Six identical boxes, one a pole, stack 7.5 mm apart in a DC disconnector: 180,000 a year. Each holds two arcs at 13 A in a 1000 V circuit, and neighbouring poles may differ by the full 1000 V. From the axis, y up, mm:

- Stack: outline 100 x 66. M3 tie rods at (±45.5,±28.5). The part in front locates with 5.4 x 1.2 spigots there and holds your contacts down; do the same for the box behind.
- Rotor: two opposite wings of radius 40, 5.3 thick, on a 12 mm hub that passes through. It swings 45°, 22.5° to each side of the x axis, and its wings reach y ±30.2.
- Two loose contacts, 0.8 thick, in the rotor's middle plane, mirrored. Blade 5 wide at y 0, from x 33.5 to 60; elbow x 51 to 60, down to y −6.3; tab 6.3 wide at x 55.5, down to y −16.5.
- Insulated receptacles push onto the tabs from below; shroud the tabs.

Arc gas must get out sideways, cooled, and away from the tabs. Flame class V-0, −20 to 50 °C.

Each box is at once chamber, insulator and contact holder, so it is moulded in glass-filled PA6 of class V-0.

The floor is 1.6 thick and sees 1000/1.6 = 625 V/mm between poles. Above it 5.9 remain, so the rotor turns with 0.3 on each face. The chamber is 82 wide, 1 mm clear of the rotor at each side.

Beside it, a pocket traps each contact's elbow with about 0.1 play above and below, so pushing or pulling a receptacle cannot shift it. A sleeve 10.4 wide surrounds the tab and ends 1.5 below its tip.

Gas enters an upper side pocket through a 4 x 2 notch at y 20 and leaves at y 8. It has to cross 12 mm of cool wall first, and comes out above the tabs.

On the underside, spigots enter the next box's 5.7 seats and tongues press its contacts down. Four tie rods then hold the whole stack.

The part in CadQuery (millimetres):

```python
"""Contact box. An arc chamber; on each side a pocket that traps a fixed contact's elbow, a sleeve round its tab, and a vent"""

import math

import cadquery as cq

SIDES = (-1, 1)
RIB_DRAFT = 0.6
M3_CLEAR = 3.2


def both(*points):
    """Points (x, y) on the left and on the right."""
    return [(side * x, z) for side in SIDES for x, z in points]


def row(count, pitch, middle=0):
    return [middle + pitch * (k - (count - 1) / 2) for k in range(count)]


SWITCH = (100, 66, 4)
SWITCH_PLAY = 0.2
SPIGOT_PLAY = 0.3
DECK = 7.5
DECK_WALL = 1.6
TIE_RODS = both((45.5, -28.5), (45.5, 28.5))
SPIGOT = (5.4, 1.2)
HUB = 12
KNIFE = (5, 0.8)
CHAMBER_X = 41
VENT_POCKET, VENT_NOTCH = 24, (4, 2)  # the gas cools in a pocket on each side and leaves sideways
TAB, TAB_X, TAB_ROOT, TAB_SLEEVE = (6.3, 8), 55.5, 8.5, (10.4, 10)  # flat tab 6.3 x 0.8 to IEC 61210, pointing down
SLEEVE_TOP, KNIFE_TOP = 0.5 - TAB_ROOT, (KNIFE[0] + SWITCH_PLAY) / 2
KNIFE_Z = (DECK + DECK_WALL) / 2


def rounded(w, h, r):
    return cq.Sketch().rect(w, h).vertices().fillet(r)


def pocket(w, h, r, depth, blend, draft):
    """A drafted block whose far edges are rounded."""
    return cq.Workplane().placeSketch(rounded(w, h, r)).extrude(depth, taper=draft).faces(">Z").edges().fillet(blend)


def notch(w, h, at, z):
    """A block that widens upwards from z."""
    spread = 2 * DECK * math.tan(math.radians(RIB_DRAFT))
    return (
        cq.Workplane(origin=(*at, z))
        .rect(w, h)
        .workplane(offset=DECK)
        .rect(w + spread, h + spread)
        .loft()
    )


def deck_outline():
    y0, y1 = SLEEVE_TOP - TAB_SLEEVE[1], KNIFE_TOP + DECK_WALL
    return (
        rounded(*SWITCH)
        .reset()
        .push([(0, (y0 + y1) / 2)])
        .rect(2 * (TAB_X + DECK_WALL) + TAB_SLEEVE[0], y1 - y0)
        .reset()
        .clean()
    )


def knife_notches(through, play):
    """Where the fixed contacts pass the chamber's wall and the tops of their sleeves."""
    return [
        (both((CHAMBER_X + DECK_WALL / 2, 0)), (through, KNIFE[0] + play)),
        (both((TAB_X, SLEEVE_TOP + DECK_WALL / 2)), (TAB[0] + play, through)),
    ]


def deck(height):
    """A block on z = 0 whose underside closes the next contact box: spigots locate it, and tongues hold its fixed contacts down."""
    body = (
        cq.Workplane()
        .placeSketch(deck_outline())
        .extrude(height, taper=RIB_DRAFT)
        .pushPoints(TIE_RODS)
        .circle(SPIGOT[0] / 2)
        .extrude(-SPIGOT[1])
    )
    for points, size in knife_notches(DECK_WALL - SWITCH_PLAY, 0):
        body = body.pushPoints(points).rect(*size).extrude(KNIFE_Z + KNIFE[1] / 2 - DECK)
    return (
        body.pushPoints([(0, 0)])
        .circle((HUB + SWITCH_PLAY) / 2)
        .extrude(height, both=True, combine="cut")
        .pushPoints(TIE_RODS)
        .circle(M3_CLEAR / 2)
        .extrude(height, both=True, combine="cut")
    )


(w, h, _), wall, (near, far) = SWITCH, DECK_WALL, row(2, TAB_SLEEVE[0], TAB_X)
inner, outer = CHAMBER_X + wall, w / 2 - wall
beside = [
    (inner, far, SLEEVE_TOP + wall, KNIFE_TOP),
    (near, far, -h, SLEEVE_TOP),
    (inner, outer, KNIFE_TOP + wall, VENT_POCKET),
    (inner, outer, -VENT_POCKET, SLEEVE_TOP),
]
rooms = [(-CHAMBER_X, CHAMBER_X, wall - h / 2, h / 2 - wall), *beside, *[(-x1, -x0, y0, y1) for x0, x1, y0, y1 in beside]]

body = deck(DECK)
for x0, x1, y0, y1 in rooms:
    room = pocket(x1 - x0, y1 - y0, 0.8, DECK - wall, 0.4, RIB_DRAFT)
    body = body.cut(room.rotate((0, 0, 0), (1, 0, 0), 180).translate(((x0 + x1) / 2, (y0 + y1) / 2, DECK)))

for points, size in knife_notches(wall + 1, SWITCH_PLAY):
    for at in points:
        body = body.cut(notch(*size, at, KNIFE_Z - KNIFE[1] / 2))

for at in both((inner - wall / 2, VENT_POCKET - VENT_NOTCH[0]), (outer + wall / 2, KNIFE_TOP + wall + VENT_NOTCH[0])):
    body = body.cut(notch(wall + 1, VENT_NOTCH[0], at, DECK - VENT_NOTCH[1]))

spigot_seats = (
    cq.Workplane(origin=(0, 0, DECK))
    .pushPoints(TIE_RODS)
    .circle((SPIGOT[0] + SPIGOT_PLAY) / 2)
    .extrude(-(SPIGOT[1] + SWITCH_PLAY))
)

result = body.cut(spigot_seats)
```
